- A cutting table needs a bar across its full width, under which cloth runs on its way from the roll.
- Each end lies in a round socket of 20.5 mm bore and 36 mm depth. The two socket floors face each other 2568 mm apart, and their mouths are 2496 mm apart.
- The sockets are pushed onto the bar before both are fixed between two arms, which are bolted to the outer faces of the posts, 2596 mm apart.
- Load: an operator leans on the middle with 250 N. The bar may spring, but must not stay bent.
- Cloth slides along it all day, so it must be smooth, with nothing to snag.
- Indoor use; 300 a year.

The sockets ask for a plain 20 mm round bar, so the real choice is steel and wall.

I take tube with a 2.5 mm wall, which has a section modulus of 537 mm³. Leaning gives 250 N x 2.496 m / 4 = 156 N m, or 290 MPa. The bar's own 27 N adds 16 MPa. Mild steel that yields at 235 MPa would stay bent after the first shift; S355 springs back, with a margin of about 16 percent. The middle moves by some 70 mm under that load, which the brief allows.

The length is 2567 mm, 1 mm less than the distance between the socket floors, so the bar never holds the posts apart. It is sawn square and has no holes: the sockets hold it, and a plain surface gives the cloth nothing to catch on.

CAD program (CadQuery, mm):

```python
"""Guide bar."""

import cadquery as cq

POST = 40
POST_X = 1278
BAR_WALL = 2.5
GUIDE_D = 20
SOCKET_FLOOR = 14
GUIDE_L = 2 * (POST_X + POST / 2 - SOCKET_FLOOR) - 1


def round_tube(d, wall, z0, z1):
    return (
        cq.Workplane("XY", origin=(0, 0, z0))
        .circle(d / 2)
        .circle(d / 2 - wall)
        .extrude(z1 - z0)
    )


result = round_tube(GUIDE_D, BAR_WALL, -GUIDE_L / 2, GUIDE_L / 2)
```
